In a centrifuge rotor at 3,900 rpm, this 750 mL vessel swings from upright to level on two fixed steel pivots, and users lift it off upwards without tools. The pivots lie on one axis, the datum, 128 mm from the rotor's; each is 25 mm across and 12 mm long, with an R5 root at a cheek 70.5 mm from the middle and a 1.5 mm chamfer at its end. Inside stands a tube holder 106.4 mm across, its foot 64 mm below the datum and rounded to suit R19, and contents of 1 kg pull with 22 kN on top of the vessel's own pull; an accessory cap seats in a 117 mm recess 27 mm above the datum and hooks under two 8 mm wide catches, 37.5 mm above it, over the pivots. Each must bear 121 C in an autoclave, weight is to be kept low, and 12,000 are needed a year.

Every gram here adds to the pull on the pivots, so I choose aluminium 7075-T6. At 12,000 a year a forged cup pays; it is aged first, then turned and milled, and anodised.

The bore is 107 mm, the wall 3 mm and the floor 9 mm, with about 794 mL below the cap's recess. At about 0.66 kg, the bucket brings the total pull to 39 kN. Two pads carry it, 137 mm across, running into the wall below in an R15 blend.

Each pad has a groove 25.2 mm wide with a round upper end. It is open below and flares at 30 degrees a side, so it finds the pivot as the bucket comes down. Its edge is relieved 3 mm deep to clear the R5 root. That leaves 5.5 mm of bearing: 19,500 / (25 × 5.5) = 142 MPa. A button on the groove's floor meets the pivot's end with 0.3 mm of play, keeping its chamfer off the corner radius.

Lugs above the pads carry the catches.

CAD program (CadQuery, mm):

```python
"""Bucket."""

from math import acos, atan2, cos, hypot, radians, sin, sqrt, tan
import cadquery as cq

PIVOT = 128  # rotor axis to a bucket's swing axis
CHEEK = 70.5
PIN_D = 25
PIN_L = 12
PIN_ROOT = 5
RADIUS = 189
TIP = PIVOT - RADIUS
FLOOR, FLOOR_R = TIP - 3, 19
BORE_R, BODY_R, BOTTOM, BOTTOM_R = 53.5, 56.5, -73, 28
WAIST_R = BODY_R + 0.1
RIM_R, RIM_Z, RIM_T, RIM_ROUND, RIM_BLEND, STEP_R, STEP_Z = 66.5, 28.5, 4, 1.5, 3, 58.5, 27
PAD, PAD_W, EAR_W, BELT_R, PAD_FOOT, PAD_BLEND, PAD_KNEE = 68.5, 46, 55, 75, -21, 15, 0
GROOVE_W, GROOVE_FLOOR, GROOVE_R, END_PLAY = PIN_D + 0.2, BODY_R + 0.2, 3, 0.3
GROOVE_Z, GROOVE_BREAK, BREAK_ANGLE = (PIN_D - GROOVE_W) / 2, PIN_ROOT - (CHEEK - PAD), 30  # clears the pivot's root
FLARE_Z, FLARE_ANGLE, FLARE_R = -4, 30, 10  # leads the pivot into the groove
BUTTON_D, BUTTON_H = 6, CHEEK - PIN_L - END_PLAY - GROOVE_FLOOR  # stop for the pivot's end
LUG_TOP, LUG_W, LUG_T, LUG_BAR, LUG_R = 47.5, 24, 5, 3.5, 3.2
WINDOW_Z, WINDOW_W, WINDOW_TOP_W, WINDOW_R, CATCH_W, CATCH_Z = 32, 34, 20, 2.2, 8, 37.5


def mirrored(half):
    return half + [(-u, *rest) for u, *rest in reversed(half)]


def section(points):
    """A closed outline through corners (u, v) or (u, v, radius)."""
    outline = cq.Wire.makePolygon([cq.Vector(*p[:2]) for p in points], close=True)
    sketch = cq.Sketch().face(outline)
    for u, v, radius in [p for p in points if len(p) == 3]:
        sketch = sketch.reset().vertices(cq.NearestToPointSelector((u, v, 0))).fillet(radius)
    return sketch.reset()


def turned(profile):
    """A body of revolution through corners (r, z) or (r, z, radius)."""
    return cq.Workplane("XZ").placeSketch(section(profile)).revolve(360, (0, 0, 0), (0, 1, 0))


def tangent(radius, width):
    """Where the line from the corner of a pad's flat of this width touches a circle."""
    angle = atan2(PAD, width / 2) - acos(radius / hypot(PAD, width / 2))
    return cq.Vector(radius * cos(angle), radius * sin(angle))


def eared(workplane, radius, width, past=0):
    """A circle, drawn out along tangents to a flat on either side, or past it."""
    touch, corner = tangent(radius, width), cq.Vector(width / 2, PAD)
    x, y, _ = touch.toTuple()
    u, v, _ = (corner + (corner - touch).normalized() * past).toTuple()
    return (
        workplane.moveTo(x, -y)
        .threePointArc((radius, 0), (x, y))
        .lineTo(u, v)
        .lineTo(-u, v)
        .lineTo(-x, y)
        .threePointArc((-radius, 0), (-x, -y))
        .lineTo(-u, -v)
        .lineTo(u, -v)
        .close()
    )


BUCKET_OUTSIDE = [(0, BOTTOM), (BODY_R, BOTTOM, BOTTOM_R), (BODY_R, PAD_FOOT, PAD_BLEND), (BELT_R, PAD_KNEE)]
BUCKET_INSIDE = [(STEP_R, RIM_Z), (STEP_R, STEP_Z, 1), (BORE_R + 1, STEP_Z), (BORE_R, STEP_Z - 1), (BORE_R, FLOOR, FLOOR_R), (0, FLOOR)]
LUG = mirrored([(PAD_W / 2 + 2, RIM_Z), (PAD_W / 2, RIM_Z, LUG_R), (LUG_W / 2, LUG_TOP, LUG_R)])
WINDOW = mirrored([(CATCH_W / 2, CATCH_Z, 1), (CATCH_W / 2, LUG_TOP - LUG_BAR, WINDOW_R), (WINDOW_TOP_W / 2, LUG_TOP - LUG_BAR, WINDOW_R), (WINDOW_W / 2, WINDOW_Z, WINDOW_R)])
MOUTH_Z = PAD_FOOT - 8
BUTTON_FOOT = BUTTON_D / 2 + sqrt(GROOVE_R ** 2 - (GROOVE_R - BUTTON_H) ** 2)


def flat():
    """The plane of the pad on the -Y side."""
    return cq.Workplane("XZ", origin=(0, -PAD, 0))


def slot():
    """The groove's outline on the pad."""
    w = GROOVE_W / 2
    mouth = w + (FLARE_Z - MOUTH_Z) * tan(radians(FLARE_ANGLE))
    run = FLARE_R * tan(radians(FLARE_ANGLE / 2))  # from the flare's corner to the ends of its arc
    x = w + run * sin(radians(FLARE_ANGLE))
    z = FLARE_Z - run * cos(radians(FLARE_ANGLE))
    return (
        flat()
        .moveTo(-mouth, MOUTH_Z)
        .lineTo(mouth, MOUTH_Z)
        .lineTo(x, z)
        .tangentArcPoint((w, FLARE_Z + run), relative=False)
        .lineTo(w, GROOVE_Z)
        .threePointArc((0, GROOVE_Z + w), (-w, GROOVE_Z))
        .lineTo(-w, FLARE_Z + run)
        .tangentArcPoint((-x, z), relative=False)
        .close()
    )


def groove():
    # takes a pivot, and is open and flared below
    room = slot().extrude(GROOVE_FLOOR - PAD).faces(">Y").edges("not <Z").fillet(GROOVE_R)
    edge_break = (
        slot()
        .offset2D(GROOVE_BREAK * tan(radians(BREAK_ANGLE)), "intersection")
        .extrude(-GROOVE_BREAK, taper=BREAK_ANGLE)
    )
    half = acos((GROOVE_R - BUTTON_H) / GROOVE_R) / 2
    button = (
        cq.Workplane("XY", origin=(0, -GROOVE_FLOOR, GROOVE_Z))
        .lineTo(0, -BUTTON_H)
        .lineTo(BUTTON_D / 2, -BUTTON_H)
        .threePointArc((BUTTON_FOOT - GROOVE_R * sin(half), GROOVE_R * cos(half) - GROOVE_R), (BUTTON_FOOT, 0))
        .close()
        .revolve(360, (0, 0, 0), (0, 1, 0))
    )
    return room.union(edge_break).cut(button)


bucket = turned([*BUCKET_OUTSIDE, (BELT_R, RIM_Z), *BUCKET_INSIDE])

# the wall between the pads, up to the rim
waist = (
    eared(cq.Workplane("XY", origin=(0, 0, BOTTOM)).circle(2 * BELT_R), WAIST_R, PAD_W, 12)
    .extrude(RIM_Z - RIM_T - BOTTOM)
    .faces(">Z")
    .edges()
    .filter(lambda e: e.Length() < 2 * BELT_R)
    .fillet(RIM_BLEND)
)
bucket = bucket.cut(waist)

rim = (
    eared(cq.Workplane("XY", origin=(0, 0, BOTTOM)), RIM_R, EAR_W, 6)
    .extrude(RIM_Z - BOTTOM)
    .faces(">Z")
    .edges()
    .fillet(RIM_ROUND)
    .intersect(cq.Workplane("XY").box(2 * BELT_R, 2 * PAD, -4 * BOTTOM))
)
bucket = bucket.intersect(rim)

# lug for the latch of a bucket cap
lug = (
    flat()
    .placeSketch(section([*LUG, (0, RIM_Z - 1)]))
    .extrude(-LUG_T)
    .cut(flat().placeSketch(section(WINDOW)).extrude(-LUG_T))
)
room = groove()
for angle in (0, 180):
    bucket = bucket.union(lug.rotate((0, 0, 0), (0, 0, 1), angle))
for angle in (0, 180):
    bucket = bucket.cut(room.rotate((0, 0, 0), (0, 0, 1), angle))

result = bucket
```
